Three light sensors on a small robot are aimed by hand and must stay put, and each needs a bearing. Take the bearing's own centre as datum. Through it runs a 5 mm round core: a fixed LED at two places, a loose tube at the third. Round it sits a C-shaped circuit board, 1.6 mm thick and 12 mm across, with a 7.2 mm bore and a 6.2 mm mouth. At the LEDs the board turns on the bearing. At the third place board and bearing turn together, on edge in a lens-shaped slot that is 5.6 mm wide at the centre. Turning should take 10 to 20 N·mm. Children pull the LED pair off and swap them, their axes being 17.4 mm apart. That makes 15,000 a year.

The bearing has to stretch, be pinched and rub, so I mould it in silicone of 40 Shore A. Two mould halves form the domes and the bore, and two slides form the groove.

The 4.5 mm bore stretches 11 % over the core and grips it, yet pulls off by hand. The groove is 1.6 mm wide, as thick as the board. Its neck is 7.6 mm across, 0.4 mm more than the board's bore, and at the LEDs that squeeze keeps the aim. To fit the board, the empty grommet is pinched through the 6.2 mm mouth before the core goes in.

The outside is 12 mm, level with the board's rim, which leaves 5.4 mm between the LED pair. At 6 mm thick, with domed faces, it is squeezed by a few tenths of a millimetre in the slot and turns there with friction. The torques are estimates to be tested.

CAD program (FreeCAD, mm):

```python
"""Grommet. Two domes with a groove for a sensor board. At the LEDs the board turns stiffly in the groove; at the third place both turn in the lens-shaped slot."""

import math

import FreeCAD as App
import Part
from FreeCAD import Vector

PCB_T = 1.6
GROMMET_D, GROMMET_T, GROMMET_LAND, GROMMET_SAG, GROMMET_EDGE_R = 12, 6, 0.4, 9, 0.6
GROMMET_BORE = 4.5  # stretched over a 5 mm LED or the loose tube
GROMMET_NECK = 7.6  # squeezed by the sensor board

rim, bore = GROMMET_D / 2, GROMMET_BORE / 2


def arc(centre, radius, start, end):
    """The short arc from start to end."""
    middle = centre + (start + end - centre * 2).normalize() * radius
    return Part.Arc(start, middle, end).toShape()


# Centre of the dome's arc, from the lip to the top of the bore
lip = Vector(rim, 0, PCB_T / 2 + GROMMET_LAND)
top = Vector(bore + 0.1, 0, GROMMET_T / 2)
chord = top - lip
inward = Vector(-chord.z, 0, chord.x).normalize()
dome = (lip + top) * 0.5 + inward * math.sqrt(GROMMET_SAG**2 - (chord.Length / 2) ** 2)

# The lip's fillet touches the land and the dome
edge_x = rim - GROMMET_EDGE_R
edge_z = dome.z + math.sqrt((GROMMET_SAG - GROMMET_EDGE_R) ** 2 - (edge_x - dome.x) ** 2)
edge = Vector(edge_x, 0, edge_z)
land_end = Vector(rim, 0, edge_z)
dome_start = dome + (edge - dome).normalize() * GROMMET_SAG

neck_end = Vector(GROMMET_NECK / 2, 0, PCB_T / 2)
groove_end = Vector(rim, 0, PCB_T / 2)
bore_end = Vector(bore, 0, GROMMET_T / 2 - 0.2)

# From the neck around the lip to the bore
upper = [
    Part.LineSegment(neck_end, groove_end).toShape(),
    Part.LineSegment(groove_end, land_end).toShape(),
    arc(edge, GROMMET_EDGE_R, land_end, dome_start),
    arc(dome, GROMMET_SAG, dome_start, top),
    Part.LineSegment(top, bore_end).toShape(),
]
lower = [e.mirror(Vector(0, 0, 0), Vector(0, 0, 1)) for e in reversed(upper)]
neck_side = Part.LineSegment(Vector(neck_end.x, 0, -neck_end.z), neck_end).toShape()
bore_side = Part.LineSegment(bore_end, Vector(bore_end.x, 0, -bore_end.z)).toShape()

section = Part.Face(Part.Wire([neck_side] + upper + [bore_side] + lower))
grommet = section.revolve(Vector(0, 0, 0), Vector(0, 0, 1), 360)

result = grommet
Part.show(result)
```
